This link joins a robot's shoulder and elbow. Datum: x from shoulder to elbow axis, 905 mm; y backward; z away from the turret, whose face is z = 154.

- Shoulder output: Ø170, let in 4 mm to z = 215; nine M12 on Ø142 from 16°, 10 mm dowel at −84°, cable hole 56. The reducer's fixed Ø205 nose enters the link; its bolt heads sweep Ø250 to z = 164.
- Elbow output: Ø150, let in 4 mm to z = 160; nine M10 on Ø124 from 16°, dowel at 36°, cable hole 41.
- The harness runs inside, under two Ø206 covers with six M5 on Ø192.
- Buffer pin: Ø40 × 40 at (173, 43, 155), 16 kN sideways, and 95 kN in an overrun, after which pin and buffer are renewed.
- The elbow's buffer, radius 149, z = 128–154, 8 kN, and 69 kN in an overrun, needs stop faces near 145° and 177° about the elbow.
- Accessories: M8 at (595, 163), (545, 172), (381, 174), (331, 166), z = 155.
- Hub floors, by radius and angle about each axis: an M10 × 1 grease outlet over each reducer's grease way (shoulder 45 at 108°, elbow 37.5 at 228°); two M5 for each cable stay (shoulder 41 and 54 at 36°, elbow 35 and 48 at 156°); an M5 earth screw (shoulder 43 at −54°).

Peak bending 2.9 kN m from the drive, up to 17 kN m in an overrun. Dust, splashes. 3,000 yearly.

The link has to be light, closed and hollow, so it is one A356 sand casting with 7 mm walls. A welded box would need many seams round the two hubs and the cable room.

At mid-length it is about 196 mm deep at its widest and 96 mm thick. Its rounded section has a second moment of about 1,500 cm⁴ and its edge lies 98 mm from the middle, so the modulus is 153 cm³, and 2.9 kN m gives 19 MPa. An overrun's 17 kN m gives at most 111 MPa; A356-T6 yields at about 165 MPa. The outline bows backward.

The shoulder reducer's nose lies in a Ø240 cast cup, which has its own core. That raises the hub floor, so this hatch stands on a drum at z = 293, and a sloping duct leads the cables down into the arm. The elbow hatch is at z = 256.

A solid boss round the buffer socket ties both walls together. In an overrun the pin bears on the socket with 215 MPa, which can press it oval, so it is gauged when the pin is renewed, and the link is replaced if the new pin sits loose. A cast lug stops the elbow. In an overrun the elbow's pin bends at 69 kN, which the lug itself bears with 31 MPa of shear. But it stands on the plain 7 mm wall, 15.5 mm from the line of the force: that is 1.1 kN m, and on a plate 160 mm across with the 81 mm lug as its stiff middle it gives about 400 MPa, far past yield. As drawn the link misses this need: the wall round the lug must be 17 mm thick, out to the hub and both side walls, which brings the stress down to about 100 MPa. The 55 mm core opening sits near the middle of the section's depth, where bending stress is least. Both ends are milled in one set-up per side, which keeps the two axes parallel.

The model, in CadQuery:

```python
"""Lower arm."""

from math import acos, atan2, cos, degrees, hypot, radians, sin, tan
import cadquery as cq

Z = cq.Vector(0, 0, 1)
ARM_LONG = 905
STOCK = 3
LEAD_IN = 0.6
DRAFT = 1.5
PITCH = {5: 0.8, 8: 1.25}
CLEAR = {10: 11, 12: 13.5}
PLUG_THREAD = (10, 1)  # DIN 908 grease plugs
MARK = (3, 3)  # across, deep: a pair of these dimples lines up at each axis's zero


class Joint:
    def __init__(self, body, carrier, out_circle, out_screw, outlet, pipe):
        self.body, self.carrier = body, carrier
        self.out_circle, self.out_screw = out_circle, out_screw
        self.outlet, self.pipe = outlet, pipe


SHOULDER = Joint(205, 170, 142, 12, 45, 60)
MIDDLE = Joint(176, 150, 124, 10, 37.5, 45)
OUT_BOLTS = 9
CARRIER_PILOT = 4
HUB_FLOOR = 18
PIPE_WALL = 2.5
J2_FACE, J3_FACE = 215, 160  # the reducers' output faces
OUTLET_SWING = -72
CARRIER_DOWEL, CARRIER_DOWEL_SWING = (10, 20), 120
RING = 134
ARM_OUTLINE = [(-135, 0), (-96, -95), (0, -135), (68, -112), (120, -64), (190, -29), (278, 0), (365, 13), (450, 19), (558, 19), (664, 7), (751, -19),
               (803, -52), (850, -99), (915, -113), (985, -80), (1018, 0), (985, 82), (905, 119), (845, 137), (765, 163), (650, 191), (556, 206), (443, 215),
               (342, 212), (230, 202), (144, 187), (60, 161), (-20, 135), (-96, 95)]
ARM_IN, ARM_MID, ARM_OUT, ARM_ROUND, ARM_WALL = 158, 200, 254, (16, 28), 7  # thickness
HUB_RECESS = 254
HATCH = 174
HATCH_COVER = 206
HATCH_CIRCLE = 192
HUB_CUP, HUB_RECESS_TO = 240, 167  # the J2 reducer's nose lies in a cast cup, and the heads of its bolts turn in the recess at the cup's mouth
HATCHES_AT, HATCH_DRAFTS, HATCH_RING = (293, 256), (10, 4), 17  # the shoulder's hatch stands on a drum over its long reducer; then the elbow's
DUCT, DUCT_SWING = [(240, 262, 38), (283, 145, 30)], 33  # it leads the harness from that drum down into the arm: height, reach and radius of its end
ARM_PADS, PAD_FACE = [((595, 163), (545, 172)), ((381, 174), (331, 166))], 155
CORE_PLUG, CORE_PLUG_AT = (55, 8), (646, 99)
STOPPER_AT = (173, 43)
SPARE_STOP = (157, 99)
MASTERING_SEAT = (127, 78)
STOPPER_SHANK = (40, 40)
STOPPER_BOSS = 62
STOP_PAD = [(173, 43, 30), (182, 74, 10), (164, 111, 10), (138, 103, 10)]
MASTERING_RING, ARM_TAB = 31, [(501, 145, 5), (501, 155, 5)]
LABEL_LAND, LABEL_LANDS = (80, 1), [(467, 120, 0), (270, 105, 9)]  # blank cast lands: side and height; middle and turn
ELBOW_LUG, ELBOW_LUG_HIGH = [(777, 72, 15), (766, 22, 15)], 20
DRUM = 121
HUBS = (0, ARM_LONG)
HUB_SWINGS = (36, 156)
STAY_HOLES = ((41, 54), (35, 48))  # reach from each hub's axis
EARTH_REACH = 43
POINT = tan(radians(20))  # a drill's point


def polar(r, angle, x=0, y=0):
    return x + r * cos(radians(angle)), y + r * sin(radians(angle))


def corners(wide, high, x, y, turn, r):
    """Circles (x, y, radius) at the corners of a turned rectangle."""
    frame = cq.Location((x, y, 0), (0, 0, 1), turn)
    points = [(frame * cq.Location((a * wide / 2, b * high / 2, 0))).toTuple()[0] for a, b in ((1, 1), (-1, 1), (-1, -1), (1, -1))]
    return [(p[0], p[1], r) for p in points]


def belt(circles, z):
    """The belt that is laid round circles (x, y, radius)."""
    pairs = list(zip(circles, [*circles[1:], circles[0]]))
    if sum(a[0] * b[1] - a[1] * b[0] for a, b in pairs) < -1e-6:
        return belt(circles[::-1], z)
    normals = [degrees(atan2(b[1] - a[1], b[0] - a[0]) - acos((a[2] - b[2]) / hypot(b[0] - a[0], b[1] - a[1]))) for a, b in pairs]
    rim = lambda circle, angle: cq.Vector(*polar(circle[2], angle, *circle[:2]), z)
    edges = []
    for (a, b), before, after in zip(pairs, [normals[-1], *normals], normals):
        edges.append(cq.Edge.makeThreePointArc(rim(a, before), rim(a, before + (after - before) % 360 / 2), rim(a, after)))
        edges.append(cq.Edge.makeLine(rim(a, after), rim(b, after)))
    return cq.Wire.assembleEdges(edges)


def inset(by, z):
    """The spline through the arm's outline, moved in, with its rim in two edges."""
    curve, count = cq.Edge.makeSpline([cq.Vector(*p) for p in ARM_OUTLINE], periodic=True), 6 * (len(ARM_OUTLINE) // 3 + 2)
    points = [curve.positionAt(k / count) + Z.cross(curve.tangentAt(k / count)) * by + Z * z for k in range(count)]
    run, p = count // 2, lambda k: points[k % count]
    slope = lambda k: ((p(k + 1) - p(k - 1)) * 8 - p(k + 2) + p(k - 2)) * (1 / 12)
    return cq.Wire.assembleEdges([
        cq.Edge.makeSpline([p(k + i) for i in range(run + 1)], tangents=[slope(k), slope(k + run)],
                           parameters=[float(i) for i in range(run + 1)], scale=False)
        for k in (0, run)])


def cushion(wall=0):
    """A body that is widest at its parting and rounds in toward each flat face."""
    angles = [radians(a) for a in (2, 20, 38, 56, 74)]
    rise = [(sin(a) - sin(angles[0])) / (sin(angles[-1]) - sin(angles[0])) for a in angles]
    tuck = [(cos(a) - cos(angles[0])) / (cos(angles[-1]) - cos(angles[0])) for a in angles]
    halves = []
    for face, edge in zip((ARM_IN, ARM_OUT), ARM_ROUND):
        high = face - ARM_MID - (wall if face > ARM_MID else -wall)
        halves.append(cq.Solid.makeLoft([inset(wall + (edge - 0.7 * wall) * t, ARM_MID + high * h) for h, t in zip(rise, tuck)]))
    return cq.Workplane(obj=halves[0]).union(halves[1])


def pad(circles, root, top):
    """A boss with that outline at its top, and draft down to its root."""
    grow = abs(top - root) * tan(radians(DRAFT))
    return cq.Solid.makeLoft([belt([(x, y, r + grow) for x, y, r in circles], root), belt(circles, top)], True)


def pad_corners(a, b):
    """An accessory pad round its two holes."""
    return corners(70, 20, (a[0] + b[0]) / 2, (a[1] + b[1]) / 2, degrees(atan2(b[1] - a[1], b[0] - a[0])), 6)


def post(r, root, top, x=0, y=0, draft=DRAFT):
    """A round boss of radius r at its top, with draft."""
    high = abs(top - root)
    return cq.Solid.makeCone(r + high * tan(radians(draft)), r, high, cq.Vector(x, y, root), cq.Vector(0, 0, top - root))


def duct(wall=0):
    """The harness's way out of the shoulder's drum; with a wall, the room in it."""
    ends = [belt([(0, 0, r - wall), (reach, 0, r - wall)], z - wall) for z, reach, r in DUCT]
    return cq.Workplane(obj=cq.Solid.makeLoft(ends, True)).rotate((0, 0, 0), (0, 0, 1), DUCT_SWING)


def turned(profile):
    """A solid turned from points (radius, z)."""
    return cq.Workplane("XZ").polyline(profile).close().revolve(360, (0, 0, 0), (0, 1, 0))


def bore(d, depth=0, over=8, fit=False):
    """Round pocket."""
    r = d / 2
    mouth = [(r, -LEAD_IN), (r + LEAD_IN, 0), (r, 0)] if fit else []
    return turned([(0, -depth), (r, -depth), *mouth, (r, over), (0, over)])


def drilled(d, depth):
    r = d / 2
    return turned([(0, -depth - r * POINT), (r, -depth), (r, 1), (0, 1)])


def tapped(d, depth, pitch=None, deep=None):
    """A thread, with the drilled hole under it."""
    pitch = pitch or PITCH[d]
    r, core, deep = d / 2, round(d - pitch + 0.001, 1) / 2, deep or depth + 2.5 * pitch
    return turned([(0, -deep - core * POINT), (core, -deep), (core, -depth), (r, -depth), (r, 1), (0, 1)])


def above(tool, points, z):
    """The tool at each point of a face that looks up."""
    return cq.Workplane(origin=(0, 0, z)).pushPoints(points).eachpoint(lambda loc: tool.val().moved(loc), True)


def below(tool, points, z):
    """The tool at each point of a face that looks down."""
    return above(tool.rotate((0, 0, 0), (1, 0, 0), 180), points, z)


def arm_body():
    arm = cushion()
    for x, z, draft in zip(HUBS, HATCHES_AT, HATCH_DRAFTS):
        arm = arm.union(post(HATCH_COVER / 2 + 1, ARM_MID + 4, z + STOCK, x, draft=draft))
    arm = arm.union(duct())
    arm = arm.union(post(MIDDLE.carrier / 2 + 10, ARM_IN + 3, J3_FACE - CARRIER_PILOT - STOCK, ARM_LONG))
    for circles in (STOP_PAD, ARM_TAB, *(pad_corners(*holes) for holes in ARM_PADS)):
        arm = arm.union(pad(circles, ARM_IN + 4, PAD_FACE - 2))
    side, high = LABEL_LAND
    for x, y, turn in LABEL_LANDS:
        arm = arm.union(pad(corners(side - 6, side - 6, x, y, turn, 3), ARM_IN + 4, ARM_IN - high))
    arm = arm.union(post(MASTERING_RING / 2, ARM_IN + 4, PAD_FACE - 2, *MASTERING_SEAT))
    lug = cq.Workplane(obj=pad(ELBOW_LUG, ARM_IN + 3, ARM_IN - ELBOW_LUG_HIGH))
    return arm.union(lug.faces("<Z").edges().fillet(7))


def arm_room():
    room = cushion(ARM_WALL)
    room = room.union(post(HATCH_COVER / 2 + 1 - ARM_WALL, J2_FACE, HATCHES_AT[0] + STOCK, draft=HATCH_DRAFTS[0]))
    room = room.union(duct(ARM_WALL))
    for x, floor, hatch, r in zip(HUBS, (J2_FACE, J3_FACE), HATCHES_AT, (HUB_CUP / 2 + 11, MIDDLE.carrier / 2 + 22)):
        top = floor + HUB_FLOOR + STOCK
        hub = turned([(0, ARM_IN), (r + 3, ARM_IN), (r, top - 13), (HATCH / 2 + 2, top - 10), (HATCH / 2 - 3, top), (0, top)])
        room = room.cut(hub.translate((x, 0, 0)))
        room = room.cut(post(HATCH_COVER / 2 + 1, hatch + 5, hatch - HATCH_RING, x, draft=20))
        room = room.union(post(HATCH / 2 - 1, top + 8, hatch + 30, x))
    for circles in (STOP_PAD, *(pad_corners(*holes) for holes in ARM_PADS)):
        room = room.cut(pad(circles, ARM_IN, ARM_IN + 17))
    r, floor = STOPPER_BOSS / 2, PAD_FACE + STOPPER_SHANK[1] + 4  # the stopper's boss ties both walls
    boss = turned([(0, ARM_IN), (r + 2, ARM_IN), (r, floor), (14, floor + 20), (14, ARM_OUT), (0, ARM_OUT)])
    room = room.cut(boss.translate((*STOPPER_AT, 0)))
    room = room.cut(post(CORE_PLUG[0] / 2 + 8, ARM_IN, ARM_IN + 13, *CORE_PLUG_AT))
    return room.union(post(CORE_PLUG[0] / 2 - STOCK - 1, ARM_IN + 20, ARM_IN - 25, *CORE_PLUG_AT))


def arm_cup():
    """The room for the J2 reducer's nose, which reaches past the parting and has a core of its own."""
    return post(HUB_CUP / 2, J2_FACE - CARRIER_PILOT - STOCK, ARM_IN - 25)


def carrier_cuts(j, x, face, swing):
    """Seat of a reducer's carrier, with its bolts, its dowel and the cable way."""
    r, hub, floor = j.out_circle / 2, [(x, 0)], face + HUB_FLOOR
    bolts = [polar(r, swing - (k + 0.5) * 360 / OUT_BOLTS, x) for k in range(OUT_BOLTS)]
    return [below(bore(j.carrier, CARRIER_PILOT, fit=True), hub, face - CARRIER_PILOT),
            above(bore(HATCH - 3), hub, floor),
            above(bore(j.pipe - 2 * PIPE_WALL + 1, HUB_FLOOR + 1, fit=True), hub, floor),
            below(drilled(CLEAR[j.out_screw], HUB_FLOOR + 6), bolts, face),
            below(drilled(CARRIER_DOWEL[0], CARRIER_DOWEL[1] / 2 + 2), [polar(r, swing - CARRIER_DOWEL_SWING, x)], face)]


def arm_cuts():
    holes = [p for pair in ARM_PADS for p in pair]
    pads = [(x, y, 40) for x, y in ((60, 40), (230, 20), (690, 150), (690, 190), (60, 190))]
    hubs = list(zip((SHOULDER, MIDDLE), HUBS, (J2_FACE, J3_FACE), HUB_SWINGS))
    cuts = [below(bore(SHOULDER.body + 10), [(0, 0)], J2_FACE - CARRIER_PILOT),
            below(bore(HUB_RECESS, over=15), [(0, 0)], HUB_RECESS_TO),
            below(bore(MIDDLE.carrier + 30), [(ARM_LONG, 0)], J3_FACE - CARRIER_PILOT),
            cq.Solid.extrudeLinear(belt(pads, PAD_FACE - 8), [], cq.Vector(0, 0, 8))]
    for x, z in zip(HUBS, HATCHES_AT):
        cuts.append(cq.Workplane(origin=(x, 0, z)).rect(HATCH_COVER + 110, HATCH_COVER + 110).extrude(8))
    for hub in hubs:
        cuts += carrier_cuts(*hub)
    cuts += [below(bore(*CORE_PLUG, fit=True), [CORE_PLUG_AT], ARM_IN),
             below(bore(22, 4), [MASTERING_SEAT], PAD_FACE),
             below(tapped(8, 12), holes, PAD_FACE),
             below(bore(*STOPPER_SHANK, fit=True), [STOPPER_AT], PAD_FACE),
             below(tapped(8, 18), [STOPPER_AT], PAD_FACE + STOPPER_SHANK[1]),
             below(bore(22, 7, fit=True), [SPARE_STOP], PAD_FACE)]
    for x, z in zip(HUBS, HATCHES_AT):
        cuts.append(above(tapped(5, 10), [polar(HATCH_CIRCLE / 2, 60 * k, x) for k in range(6)], z))
    for j, x, face, swing in hubs:
        outlet = tapped(PLUG_THREAD[0], 10, PLUG_THREAD[1], HUB_FLOOR + 1)
        cuts.append(above(outlet, [polar(j.outlet, swing - OUTLET_SWING, x)], face + HUB_FLOOR))
    cuts.append(below(drilled(*MARK), [(RING + 7, 0), (ARM_LONG - DRUM - 5, 0)], ARM_IN))
    for (j, x, face, swing), reaches in zip(hubs, STAY_HOLES):
        cuts.append(above(tapped(5, 11), [polar(reach, swing, x) for reach in reaches], face + HUB_FLOOR))
    cuts.append(above(tapped(5, 11), [polar(EARTH_REACH, HUB_SWINGS[0] - 90)], J2_FACE + HUB_FLOOR))
    return cuts


piece = arm_body().cut(arm_room()).cut(arm_cup())
for cut in arm_cuts():
    piece = piece.cut(cut, clean=False)

result = piece
```
